- The fixed spout of a toy tap; no water runs through it.
- Stands on a worktop, glued into a beech block 82 wide, 26 deep and 26 mm high. The block may be cut away in the middle.
- A lever turns on the block at each side, 20 mm from the centre, with a hub 15 mm across. The levers' tops are 40 mm above the worktop, and the spout stops them at one end of their travel.
- The sink's rear edge is 28 mm in front of the block's centre. The outlet must hang over the sink, at least 110 mm above the worktop.
- Outlet: a turned nozzle, 16 mm across and 8 mm high, with a spigot 7.9 mm across and 6 mm long.
- A child pulls the tip with 90 N in any direction.
- Painted, wiped clean; 10,000 a year.

Column and arm meet at a right angle, so solid wood would have one of them across the grain. A forward pull at the tip bends the column just above its foot: 90 x 92 over 22 x 16² / 6 gives about 9 MPa, more than beech bears across the grain. Plywood with its plies in the plane of the profile has grain along both limbs. It is routed to outline, drum-sanded, filled and painted.

The width is 22 mm, which leaves 1.5 mm to each lever hub. The foot is 24 mm deep and 47 mm high, so it stands above the levers and stops them over their full height.

The column is 16 mm deep and the arm 11 mm, joined by a 26 mm inside radius that spreads the bending. The spout is 145 mm tall. The nozzle hole, 6.5 mm deep, lies 46 mm in front of the block's centre, so the whole nozzle is over the sink and 126 mm above the worktop.

The part in OpenSCAD (millimetres):

```openscad
// Spout.

$fn = 96;

EASE = 1.5;
DRUM_EASE = 0.8;  // small routed pieces are rounded in the sanding drum
SPOUT_W = 22;
SPOUT_H = 145;
SPOUT_BACK = 6;
SPOUT_REACH = 63;
COLUMN = 16;
ARM = 11;
FOOT = 24;
FOOT_H = 47;
BEND_OUT = 14;
BEND_IN = 26;
FOOT_R = 3.5;
NOZZLE_SET = 11;
SPIGOT_D = 8;
SPIGOT_L = 6;
SPARE = 0.5;
NOZZLE_Y = SPOUT_BACK - SPOUT_REACH + NOZZLE_SET;
eps = 0.01;

back = SPOUT_BACK;
front = SPOUT_BACK - COLUMN;
tip = SPOUT_BACK - SPOUT_REACH;

// [[y, z], radius], counterclockwise
corners = [
    [[back, 0], 0],
    [[back, SPOUT_H], BEND_OUT],
    [[tip, SPOUT_H], EASE],
    [[tip, SPOUT_H - ARM], EASE],
    [[front, SPOUT_H - ARM], BEND_IN],
    [[front, FOOT_H], FOOT_R],
    [[back - FOOT, FOOT_H], FOOT_R],
    [[back - FOOT, 0], 0]
];

function unit(v) = v / norm(v);

// One square corner of the outline, moved inwards by inset;
// u and v are the directions into and out of the corner.
function corner_points(p, r, u, v, inset) =
    let (turn = u[0] * v[1] - u[1] * v[0],
         centre = p + r * (v - u),
         steps = $fn / 4)
    r == 0
        ? [p + inset * (v - u)]
        : [for (i = [0 : steps])
            let (a = 90 * i / steps)
            centre + (r - turn * inset) * (u * sin(a) - v * cos(a))];

function outline(inset) =
    let (n = len(corners))
    [for (i = [0 : n - 1])
        let (p = corners[i][0],
             u = unit(p - corners[(i + n - 1) % n][0]),
             v = unit(corners[(i + 1) % n][0] - p))
        each corner_points(p, corners[i][1], u, v, inset)];

module spout() {
    steps = $fn / 8;

    // [x, inset] of each section, from one rounded side to the other
    side = [for (i = [0 : steps])
        let (a = 90 * i / steps)
        [SPOUT_W / 2 - DRUM_EASE * (1 - cos(a)), DRUM_EASE * (1 - sin(a))]];
    sections = [
        for (s = side) [-s[0], s[1]],
        for (i = [steps : -1 : 0]) side[i]
    ];

    n = len(outline(0));
    last = len(sections) - 1;

    polyhedron(
        points = [for (s = sections) for (p = outline(s[1])) [s[0], p[0], p[1]]],
        faces = [
            [for (j = [0 : n - 1]) j],
            [for (j = [n - 1 : -1 : 0]) last * n + j],
            for (k = [0 : last - 1]) for (j = [0 : n - 1])
                let (a = k * n + j, d = k * n + (j + 1) % n)
                each [[a, a + n, d + n], [a, d + n, d]]
        ],
        convexity = 6
    );
}

module spigot_hole() {
    translate([0, NOZZLE_Y, SPOUT_H - ARM - eps])
        cylinder(d = SPIGOT_D, h = SPIGOT_L + SPARE + eps);
}

difference() {
    spout();
    spigot_hole();
}
```
